Hoses run above a robot's forearm on a straight beam that overhangs toward the wrist. Design the beam; we need 100 a year.

- Datum: x along the forearm from the elbow axis, forward positive.
- Two posts, 44 mm across, carry it from below at x = −50 and 112. Each is held by an M12 screw from above, which must be pulled up hard.
- Six saddles, 25 mm wide, straddle a 45 mm wide face: three on top at x = 70, 850 and 1,385, three on the right side at x = −150, 700 and 1,345. Each has a central M8 thread facing the beam.
- Saddle screws must not stand proud of the beam.
- Lines weigh 3 kg/m along it, and 3 kg hangs from the front saddle. The arm moves briskly.
- Sag under 3 mm.
- Dust and washing.

The saddles fit a 45 mm face on two sides, so a 45 mm square tube answers directly. It comes as stock, and I only saw it to 1,573 mm, drill and paint it. The ends stand 18 to 20 mm past the outer saddles' middles.

With a 3 mm wall the tube weighs 3.8 kg/m. Beyond the front post it bends with 6.8 × 9.81 × 1.29² / 2 + 3 × 9.81 × 1.27 = 93 N m. At the drilled section over the post that is about 24 MPa, which leaves room for the arm's jerks. The front end sags about 1.7 mm.

Each saddle screw sits inside the tube. It enters through a 14 mm hole in the far wall and clamps the near wall through a 9 mm hole, so nothing stands out.

A hard-pulled M12 would crush the tube. The upper wall therefore has 20.5 mm holes over the posts, which admit a spacer sleeve round each screw. The lower wall has 13.5 mm holes and rests on the post.

CAD program (FreeCAD, mm):

```python
"""Hose rail."""

import FreeCAD as App
import Part
from FreeCAD import Vector

X, Y, Z = Vector(1, 0, 0), Vector(0, 1, 0), Vector(0, 0, 1)
CLEAR = {3: 3.4, 4: 4.5, 5: 5.5, 6: 6.6, 8: 9, 10: 11, 12: 13.5, 16: 17.5, 20: 22, 24: 28}


def drilled(at, out, d, depth):
    return Part.makeCylinder(d / 2, depth, at, out * -1)


def rounded_bar(size, radius, low, high):
    """A square bar along x with its long edges rounded."""
    bar = Part.makeBox(high - low, size, size, Vector(low, -size / 2, -size / 2))
    return bar.makeFillet(radius, [e for e in bar.Edges if e.BoundBox.XLength > (high - low) / 2])


RAIL = 45
RAIL_WALL = 3
RAIL_SPAN = (-168, 1405)
POSTS = (-50, 112)
SADDLES = ((70, 0), (850, 0), (1385, 0), (-150, 90), (700, 90), (1345, 90))
SADDLE_FEET = [(X * x, App.Rotation(X, turn).multVec(Z)) for x, turn in SADDLES]

cuts = []
for x in POSTS:
    at = Vector(x, 0, RAIL / 2)
    cuts.append(drilled(at, Z, CLEAR[12], RAIL))  # post screws
    cuts.append(drilled(at, Z, 20.5, RAIL_WALL))  # way for the sleeves
for at, out in SADDLE_FEET:
    far = at - out * (RAIL / 2)
    cuts.append(drilled(far, out * -1, CLEAR[8], RAIL))  # saddle screw
    cuts.append(drilled(far, out * -1, 14, RAIL_WALL))  # way for its head

rail = rounded_bar(RAIL, 2 * RAIL_WALL, *RAIL_SPAN)
rail = rail.cut(rounded_bar(RAIL - 2 * RAIL_WALL, RAIL_WALL, *RAIL_SPAN))

result = rail.cut(cuts).removeSplitter()
Part.show(result)
```
